A drone's satellite receiver and compass must stand clear of its power leads. Design the mast that carries them, upright on the lid.

The datum is where the mast's axis meets the lid. The lid there is 1.4 mm polycarbonate, flat, 40° from level, and may be drilled. It falls away to the rear and ends 6.7 mm behind the axis. The body's level rim lies 6.7 mm below the datum and runs on behind the lid; the mast must clear it. Hinges stand 14 mm to either side.

The receiver is a 52 mm round board with a 12 × 8 mm connector 3 mm deep underneath. It belongs at least 80 mm up. A cap 17 mm high, with a 59 mm bore and 62 mm outside, covers it and is bonded on. A 3 mm lead runs from the connector down through the lid, out of the weather.

Nothing magnetic may sit near the compass. Expect rain, sun and the odd knock of 10 N at the top. We build 150 a year.

The mast joins a sloping foot, a hidden lead passage and a wide dish. Printed in PA12 powder, these make one piece without tooling, and the nylon doesn't disturb the compass. White paint covers it.

The stem is 24 mm across, to pass between the hinges, with a 1.6 mm wall. A 10 N knock at the cap's top, 109 mm up, gives 1.1 N m, which is under 2 MPa in the stem. The foot is the weaker place: a knock from the front tips it on the lid 2 mm behind the axis, only 4.7 mm from the screws, and pulls each with about 120 N. Their threads in the nylon hold that; whether the thin lid does is still to be tried, with a 10 N pull on a sample. The lowest part is solid but for the lead's passage, so two 2.3 mm holes can hold tapping screws driven from inside the lid. The foot is cut at 40° to lie on the flat, and its overhanging rear is cut level. It is bedded in a sealant that is safe on polycarbonate, since rain runs down the lid against it and only 2 mm of foot guards the lead's hole.

A 7 mm hole leads from the lid into a 10 mm pocket and on up the hollow stem. The receiver's plug is too wide for it, so the lead is threaded through before that plug is fitted.

The stem flares to a 62 mm dish. The board rests on a ledge about 93 mm up, with room below for its connector. It overlaps the ledge by only 1 mm and has 1.8 mm of play all round, so it is centred and glued down. A 58.6 mm spigot centres the cap and leaves 0.2 mm all round for glue.

The part in build123d (millimetres):

```python
"""Antenna mast. z runs up its axis and y to the rear; the origin lies 1.7 mm below the datum, level with the cut at the foot's rear."""

import math
from build123d import *

UP = (Align.CENTER, Align.CENTER, Align.MIN)
CUT = Mode.SUBTRACT
BOND = 0.2  # glue line
RIM_Z = 499
LID_REAR = 136
LID_REAR_LEAN = 50
MAST_Y, MAST_D, MAST_FOOT_Z = 128, 24, 504
HEAD_D = 62
HEAD_Z = 598
HEAD_WALL = 1.5
MAST_SCREW, MAST_LEAD, MAST_LEAD_D = (6.5, 12.5), 20.5, 7  # on the lid's rear flat


def flat_on_shell(azimuth, at, lean):
    """A face of shell or lid: x across, y up its slope, z out of it."""
    return Rot(0, 0, azimuth + 90) * Pos(0, -at[0], at[1]) * Rot(90 - lean, 0, 0)


REAR = flat_on_shell(90, (LID_REAR, RIM_Z), LID_REAR_LEAN)


def broken(points):
    """The corners of a turned outline; a third number breaks that corner by a chamfer."""
    out = []
    for k, p in enumerate(points):
        if len(p) == 2:
            out.append(p)
            continue
        for q in (points[k - 1], points[(k + 1) % len(points)]):
            share = p[2] / math.dist(p[:2], q[:2])
            out.append((p[0] + (q[0] - p[0]) * share, p[1] + (q[1] - p[1]) * share))
    return out


def half_section(points, plane=Plane.XZ):
    with BuildSketch(plane) as sketch:
        with BuildLine():
            Polyline(*broken(points), close=True)
        make_face()
    return sketch.sketch


rear = Pos(0, -MAST_Y, -MAST_FOOT_Z) * REAR
top, r, dish = HEAD_Z - MAST_FOOT_Z, MAST_D / 2, HEAD_D / 2
seat = dish - HEAD_WALL - BOND
with BuildPart() as mast:
    revolve(half_section([(0, 0), (r, 0), (r, top - 11), (r + 9, top - 7), (dish - 2, top - 1.5), (dish - 2, top - 1), (dish, top - 1), (dish, top), (seat, top), (seat, top + 4, 0.5), (seat - 1.5, top + 4),
                          (seat - 1.5, top + 1), (25, top + 1), (25, top - 2.5), (r + 8.3, top - 5.4), (r - 1.6, top - 9.8), (r - 1.6, 28), (0, 28)]), axis=Axis.Z)
    with Locations((0, -2, 12)):
        Cylinder(5, 23, align=UP, mode=CUT)
    split(bisect_by=Plane(rear), keep=Keep.TOP)
    with Locations(rear * Pos(0, MAST_LEAD, 0)):
        Cylinder(MAST_LEAD_D / 2, 16, mode=CUT)
    with Locations([rear * Pos(x, MAST_SCREW[1], 0) for x in (-MAST_SCREW[0], MAST_SCREW[0])]):
        Cylinder(1.15, 9.5, align=UP, mode=CUT)

result = mast.part
```
